Two magnetic lenses focus an ion beam. Each has four steel poles, set at 90° round the beam, and each pole needs a winding. Distances are from the beam's axis.

- The pole is 70 mm wide and 140 mm long along the beam, with square corners. Its sides are straight from 69 mm out to the yoke at 170 mm.
- The yoke's flat seat is 140.8 mm wide and, like the pole, 140 mm long along the beam. Cutter reliefs beside the pole and at the seat's edges leave a land 10.7 mm wide on each side of the pole for the winding to lie on.
- The next pole's winding is the same size and must not be touched.
- The lenses' centres are 225 mm apart along the beam, and the leads come out between them.
- Four windings in series take 15 A, at 35 V when warm.
- They stand in still air without water, and should run as cool as they can.
- 96 a year.

Without water, the way to a cool coil is plenty of copper, so the winding fills most of the room round its pole. Each gives off 15 × 35/4 = 131 W, partly into the yoke, which it touches only on the two lands: 2 × 10.7 × 140 = 3000 mm² of its 17 000 mm² end. Its open faces are about 0.075 m², and still air takes some 10 W/m²K from them. That makes 131/(0.075 × 10) = 175 K above the room if the yoke took nothing, and still near 90 K if it took half.

The lands alone can't be relied on for that half, so the 3 mm gap round the pole is filled with heat-conducting epoxy, 1 W/mK. Over 420 × 80 = 33 600 mm² of the pole's sides, 66 W cross it at a drop of 66 × 0.003/(1 × 0.0336) = 6 K. The yoke has some 0.08 m² of open faces for each coil, about as much as the coil itself, and can pass its half on to the air. In a room at 25 °C the winding then runs at about 115 °C, and hotter in its middle.

Ordinary enamel and glue may not last at that heat, so wire, insulation, glue and filling are class H, for 180 °C. In case a winding overheats, each has a thermal switch inside it that opens at 150 °C. The switch takes the room of a few turns, so the winding keeps its size, and its two thin leads come out beside the winding's own. The wiring's designer is asked for a two-wire loop through the four switches of each lens, which shuts off that lens's supply when it opens. Until that loop is wired, nothing stops a winding that overheats. The temperature at 15 A has to be measured, in the middle of the winding too.

The coil is wound from copper wire on a former and glued to the yoke. Then, with the pole upright and the gap's open lower ends taped, the filling is poured in. Its opening is 76 × 146 mm, 3 mm clear of the pole on every side, and the 8 mm inside radius just passes the pole's square corners. The winding is 32 mm thick, which makes the coil 140 mm wide and uses up the 140.8 mm seat. Along the beam it is 210 mm, so 15 mm remain between the two lenses for the leads.

Its height is 80 mm, from the yoke in to 90 mm from the axis. There, neighbouring coils are (90 − 70) × √2 = 28 mm apart. Carried on to 70 mm from the axis, their corners would meet.

The model, in FreeCAD, which draws the winding and the switch in it as one solid, without the filling:

```python
"""Lens coil."""

import FreeCAD as App
import Part
from FreeCAD import Vector

LENS_IN = 170
LENS_L = 140
LENS_POLE = 70
LENS_COIL = (32, 80)


def rounded_box(wide, high, radius, start, end):
    box = Part.makeBox(end - start, wide, high, Vector(start, -wide / 2, -high / 2))
    corners = [e for e in box.Edges if abs(e.Vertexes[0].X - e.Vertexes[1].X) > 1e-6]
    return box.makeFillet(radius, corners)


def band(wide, high, radius, width, start, end):
    """A band along a rounded rectangle, here the winding, from start to end along x."""
    outer = rounded_box(wide + width, high + width, radius + width / 2, start, end)
    inner = rounded_box(wide - width, high - width, radius - width / 2, start, end)
    return outer.cut(inner)


def make_lens_coil():
    """Wire, insulation, glue and filling are class H; a thermal switch for 150 C lies inside the winding."""
    wide, high = LENS_COIL
    return band(LENS_POLE + 6 + wide, LENS_L + 6 + wide, 8 + wide / 2, wide, LENS_IN - high, LENS_IN)


result = make_lens_coil()
Part.show(result)
```
